A motor's angle sensor reads a small two-pole magnet that turns with the shaft, and this hub joins the two. With the shaft's end face as datum, the shaft is 7.98 mm across and has a flat 3.3 mm from its axis over the last 5.5 mm. The magnet is a disc of 10 × 2.5 mm, and the sensor's face lies 5.8 mm beyond the shaft's end and wants a gap of 1 mm. The space round the hub is 17.9 mm across at its narrowest. It turns at up to 5000 rpm at about 100 °C, must not slip on the shaft, and must not draw the magnet's field into the steel. Production is 50,000 a year.

The field must reach the sensor and not the shaft, so the hub is brass, with a 2.3 mm web between the shaft's end and the magnet. The magnet's face then stands 2.3 + 2.5 = 4.8 mm beyond the shaft, which leaves the sensor its 1 mm.

Free-cutting C360 is turned from bar. The 8 mm socket is 6.5 mm deep and has 0.02 mm of play, so the magnet runs close to the axis. The pocket at the other end is 10.04 mm across, which leaves a thin film for glue. A 3 mm hole through the web lets air out from under the magnet.

An M3 set screw, 3.25 mm from the hub's front end, bears on the flat. Put in with medium-strength thread locker, so that it does not work loose, it fixes hub and shaft against turning and sliding, and can be undone. The 15 mm outside gives that thread 3.5 mm of wall, and at least 1.4 mm of clearance all round.

The part in FreeCAD (millimetres):

```python
"""Magnet hub. Z runs from its front end toward the sensor; the shaft's end face is at z = 6.5, and the shaft's flat faces +Y."""

import FreeCAD as App
import Part
from FreeCAD import Vector

tail_d = 8
hub_d = 15
hub_socket = 6.5
hub_web = 2.3
hub_vent_d = 3
sense_magnet_d, sense_magnet_t, glue_gap = 10, 2.5, 0.04
hub_length = hub_socket + hub_web + sense_magnet_t

hub_pocket_at = hub_length - sense_magnet_t

hub = Part.makeCylinder(hub_d / 2, hub_length)
hub = hub.cut(Part.makeCylinder(hub_vent_d / 2, hub_length))
hub = hub.cut(Part.makeCylinder(tail_d / 2, hub_socket))
hub = hub.cut(Part.makeCylinder((sense_magnet_d + glue_gap) / 2, sense_magnet_t, Vector(0, 0, hub_pocket_at)))

ends = [
    e for e in hub.Edges
    if isinstance(e.Curve, Part.Circle)
    and (abs(e.CenterOfMass.z) < 1e-4 or abs(e.CenterOfMass.z - hub_length) < 1e-4)
]
hub = hub.makeChamfer(0.3, ends)

set_screw_way = Part.makeCylinder(3 / 2, hub_d, Vector(0, 0, hub_socket / 2), Vector(0, 1, 0))
hub = hub.cut(set_screw_way)

result = hub
Part.show(result)
```
